Toothed racks on a steel floor take the push of a heavy trolley. Each rack is shifted until its pitch matches its neighbour's and clamped with screws. This part then secures it for good. Heights count from the floor's underside.

- The floor is weldable steel, 20 mm thick, with a 48 mm hole.
- The rack's underside lies at 21 to 31 mm, depending on its shims. In it is a blind hole, 30 mm in diameter and 30 mm deep.
- The rack's hole may sit up to 4 mm off the centre of the floor's hole, in any direction.
- Load: 30 kN along the rack, either way, with no help from the clamping screws. Short peaks of 45 kN are shared with them.
- Access is from below only.
- 16 pieces a year.

Since the rack's final place is known only after setting, the pin has to fit the rack closely and the floor loosely. Its end is 29.96 mm in diameter, 0.04 mm under the hole. A 76 mm head covers the 48 mm floor hole by at least 10 mm even when it sits 4 mm off centre, and is welded there. That calls for a weldable steel, so I turn it from S355 bar.

The pin ends at 48 mm. It reaches 17 mm into the highest rack and 27 mm into the lowest, short of the bottom of the hole.

Bending decides the shank. At the highest rack, 30 kN acts 20.5 mm above the step, which gives 233 MPa in the 30 mm end. Below the step the shank is 40 mm thick, and sees 189 MPa at the head. The step stops at 19 mm, so it never touches the lowest rack.

The part in OpenSCAD (millimetres):

```openscad
// Rack pin.

$fn = 96;

CHAMFER = 1;
RACK_PIN = [[76, -10, 0], [40, 0, 19], [29.96, 19, 48]];  // [diameter, z0, z1], from the floor's underside

// Corners [radius, z] of a turned face, with its outer edges broken.
function contour(rows, c = CHAMFER) = [
    for (k = [0 : len(rows) - 1])
        let (
            r = rows[k][0] / 2,
            z0 = rows[k][1],
            z1 = rows[k][2],
            low = k == 0 || rows[k - 1][0] < rows[k][0],
            high = k == len(rows) - 1 || rows[k + 1][0] < rows[k][0]
        )
        each concat(
            low ? [[r - c, z0], [r, z0 + c]] : [[r, z0]],
            high ? [[r, z1 - c], [r - c, z1]] : [[r, z1]]
        )
];

// A solid turned piece.
module turned(outside, c = CHAMFER) {
    start = outside[0][1];
    end = outside[len(outside) - 1][2];
    rotate_extrude()
        polygon(concat(contour(outside, c), [[0, end], [0, start]]));
}

turned(RACK_PIN);
```
